Design the lower half of a portable toilet's waste tank. It stands on the ground and is welded to the upper half.

Datum: the weld plane, at the tank's centre; y points to the rear.
- The upper half's weld face is 3 mm wide and follows a 349 x 400 mm rectangle with 45 mm corners. It steps in round a latch recess in the middle of each long side, 108 mm wide and 44 mm deep, and round a hand hole, 110 x 32 mm, centred at y = 155. Each recess has 3 mm radii in its inner corners and a mouth bevelled 9 x 9 mm, with a 7 mm radius where the bevel begins. The hole's corners have 12 mm radii. Along the outside, but not in the recesses or the hole, a bead widens the face by 2 mm.
- The upper half is polypropylene, and the weld is made with a hot plate.
- The latches and the fingers that work them need the recesses open down to the ground. A hand carries the tank by the bar behind the hole, so fingers must get under it.
- The ground may lie up to 55 mm below the weld plane.

This half holds at least 4 litres. A sitter's 1,960 N comes down through the weld face. Contents are urine and toilet fluid, at 0 to 60 °C, with some gas pressure. It must not rock on a flat floor. We need 50,000 a year.

The contents and the weld call for polypropylene, and 50,000 a year pays for an injection mould. The wall is 3 mm, to match the weld face, and so is the slope round the raised floor. That slope leans 25° from upright, so its upper face lies 3.3 mm outside the lower one, measured level. At 4.5 mm the slope would be 4.1 mm thick; it would cool last and could warp the rim. Spread over some 1,400 mm of outer wall, 1,960 N gives only about 0.5 MPa.

A flat floor would bulge under liquid and gas, and the tank would rock. So the tank stands on a rim about 20 mm wide at its narrowest, and the floor inside it is raised 10 mm. Four ribs along and five across, 7 mm deep and 45 mm apart, stiffen it from below and end 3 mm above the ground.

The half is 51 mm deep and holds about 4.9 L. That is its depth as welded. The hot plate melts about 1 mm of the face away, and a half moulded 51 mm deep would end up that much too shallow. So the whole weld face, bead included, is moulded 1 mm above the weld plane. The upper half needs the same allowance on its own face, which is asked of its designer. Outside the weld a bead stands out 2 mm and widens the joint. The recesses run down through the floor with draft, so the mould needs no slides there. Behind the hand hole the shell is cut away 16 mm below the weld plane. That leaves the lower half of a hollow carrying bar with room for fingers beneath.

The model, in FreeCAD, as moulded, with the melt allowance above the weld plane:

```python
"""Waste tank bottom. It stands on its rim; the floor within is raised and ribbed, so that it can sag and swell clear of the ground."""

import FreeCAD as App
import Part
from FreeCAD import Vector
from math import radians, tan

WIDTH, LENGTH, CORNER, WALL, BEAD = 349, 400, 45, 3, 2
WASTE_SEAM = 51
MELT = 1  # what the hot plate melts off the weld face
WASTE_BOTTOM = (WASTE_SEAM, 0), (12, 1.5), (0, 13.5)
RECESS_W, RECESS_D, RECESS_BEVEL = 108, 44, 9
GRIP_W, GRIP_L, GRIP_H, GRIP_Y = 110, 32, 32, 155  # carrying grip at the rear
FLOOR_W, FLOOR_L, FLOOR_Y, FLOOR_H, FLOOR_RIB_H, FLOOR_PITCH = 216, 272, -26, 10, 7, 45  # the raised, ribbed floor
UP = Vector(0, 0, 1)


def lean(height, draft):
    return abs(height) * tan(radians(draft))


def rounded(width, length, radius, at):
    """A round-cornered rectangle centred on that point."""
    x, y = width / 2 - radius, length / 2 - radius
    arcs = [
        Part.makeCircle(radius, Vector(*at) + Vector(u, v, 0), UP, 90 * i, 90 * i + 90)
        for i, (u, v) in enumerate(((x, y), (-x, y), (-x, -y), (x, -y)))
    ]
    edges = []
    for arc, following in zip(arcs, arcs[1:] + arcs[:1]):
        edges += [arc, Part.makeLine(arc.Vertexes[1].Point, following.Vertexes[0].Point)]
    return Part.Wire(edges)


def pad(width, length, radius, z0, z1, at=(0, 0), draft=1, edge=0):
    """A round-cornered block of that size at z0; it narrows toward z1, where its edge may be rounded."""
    less = lean(z1 - z0, draft)
    block = Part.makeLoft(
        [
            rounded(width, length, radius, (*at, z0)),
            rounded(width - 2 * less, length - 2 * less, radius - less, (*at, z1)),
        ],
        True,
        True,
    )
    if edge:
        block = block.makeFillet(edge, [e for e in block.Edges if abs(e.CenterOfMass.z - z1) < 0.01])
    return block


def both_sides(shape):
    return shape.fuse(shape.rotated(Vector(0, 0, 0), UP, 180))


def hull(rows, skin):
    """A chamfered shell's outside, or with skin the room inside it."""
    mitre = lean(skin, 22.5)
    sections = []
    for (z, inset), up, further in zip(rows, (0, mitre, skin), (skin, skin, mitre)):
        less = inset + further
        sections.append(rounded(WIDTH - 2 * less, LENGTH - 2 * less, CORNER - less, (0, 0, z + up)))
    body = Part.makeLoft(sections, True, True)
    level = [e for e in body.Edges if e.BoundBox.ZLength < 0.01 and e.CenterOfMass.z < rows[0][0] - 1]
    return body.makeFillet(5 - skin, level)


def bead(seam):
    """Half of the weld flange."""
    flange = pad(WIDTH + 2 * BEAD, LENGTH + 2 * BEAD, CORNER + BEAD, seam, seam - BEAD, draft=5, edge=1.2)
    return flange.cut(pad(WIDTH - WALL, LENGTH - WALL, CORNER - WALL / 2, seam + 1, seam - 5))


def latch_recess(far, skin):
    """The recess in the waste tank's side, bevelled at its mouth."""
    plans = []
    for z, grow in ((WASTE_SEAM, skin), (far, skin + lean(far - WASTE_SEAM, 1.5))):
        back, half, bend = WIDTH / 2 - RECESS_D - grow, RECESS_W / 2 + grow, WIDTH / 2 - RECESS_BEVEL - grow * 0.4
        inner, outer = 3 + grow, 7 - grow  # corner radii at the back and at the bend
        x = bend - lean(outer, 22.5)
        back1 = Part.makeCircle(inner, Vector(back + inner, inner - half, z), UP, 180, 270)
        bend1 = Part.makeCircle(outer, Vector(x, -half - outer, z), UP, 45, 90)
        bend2 = Part.makeCircle(outer, Vector(x, half + outer, z), UP, 270, 315)
        back2 = Part.makeCircle(inner, Vector(back + inner, half - inner, z), UP, 90, 180)
        mouth = Part.makePolygon(
            [
                bend1.Vertexes[0].Point,
                Vector(bend + 20, -half - 20, z),
                Vector(bend + 20, half + 20, z),
                bend2.Vertexes[1].Point,
            ]
        )
        plans.append(
            Part.Wire(
                [
                    back1,
                    Part.makeLine(back1.Vertexes[1].Point, bend1.Vertexes[1].Point),
                    bend1,
                    *mouth.Edges,
                    bend2,
                    Part.makeLine(bend2.Vertexes[0].Point, back2.Vertexes[0].Point),
                    back2,
                    Part.makeLine(back2.Vertexes[1].Point, back1.Vertexes[0].Point),
                ]
            )
        )
    return Part.makeLoft(plans, True, True)


def on_mouth(edge):
    """Whether the edge is where a latch recess breaks through the outside, below the seam."""
    c = edge.CenterOfMass
    near = abs(c.x) > WIDTH / 2 - RECESS_D - 10 and abs(c.y) < RECESS_W / 2 + 16
    return near and (edge.BoundBox.ZMax < WASTE_SEAM - 1 or abs(c.x) > WIDTH / 2 - 2.5)


def waste_form(rows, skin):
    """The lower half of the waste tank, with the latch recesses and the carrying grip."""
    far, bar = rows[2][0] - 1, WASTE_SEAM - (GRIP_H / 2 - skin)
    form = hull(rows, skin).cut(both_sides(latch_recess(far, skin)))
    if not skin:
        form = form.makeFillet(2.5, [e for e in form.Edges if on_mouth(e)])
        form = form.fuse(bead(WASTE_SEAM).cut(both_sides(latch_recess(far, 2.5)))).removeSplitter()
    form = form.cut(
        pad(GRIP_W + 16 + 2 * skin, 3 * GRIP_L + 2 * skin, 16 + skin, bar, far, (0, GRIP_Y + GRIP_L - 8), -2)
    )
    form = form.cut(pad(GRIP_W + 2 * skin, GRIP_L + 2 * skin, 12 + skin, WASTE_SEAM, far, (0, GRIP_Y), -2))
    if not skin:
        x, y = GRIP_W / 2 + 1, GRIP_L / 2 + 1
        rim = []
        for edge in form.Edges:
            c = edge.CenterOfMass
            if abs(c.x) < x and abs(c.y - GRIP_Y) < y and abs(c.z - bar) < 0.1:
                rim.append(edge)
        form = form.makeFillet(5, rim)
    return form


def raised_floor(skin):
    # The slope leans 25 degrees, so 1.1 * skin on each side makes it as thick as the wall
    return pad(FLOOR_W + 2.2 * skin, FLOOR_L + 2.2 * skin, 24 + 1.1 * skin, -1, FLOOR_H + skin, (0, FLOOR_Y), 25, 3 + skin)


room = raised_floor(0)
for i in range(4):
    x = (i - 1.5) * FLOOR_PITCH
    room = room.cut(pad(2, FLOOR_L, 0.8, FLOOR_H + 1, FLOOR_H - FLOOR_RIB_H, (x, FLOOR_Y)))
for i in range(5):
    y = FLOOR_Y + (i - 2) * FLOOR_PITCH
    room = room.cut(pad(FLOOR_W, 2, 0.8, FLOOR_H + 1, FLOOR_H - FLOOR_RIB_H, (0, y)))

shell = waste_form(WASTE_BOTTOM, 0).cut(waste_form(WASTE_BOTTOM, WALL).cut(raised_floor(WALL))).cut(room)
shell = shell.removeSplitter()

# The whole weld face, bead included, is raised by the melt allowance
weld_faces = [face for face in shell.Faces if face.CenterOfMass.z > WASTE_SEAM - 0.01]
shell = shell.fuse([face.extrude(Vector(0, 0, MELT)) for face in weld_faces]).removeSplitter()

result = shell.translated(Vector(0, 0, -WASTE_SEAM))
Part.show(result)
```
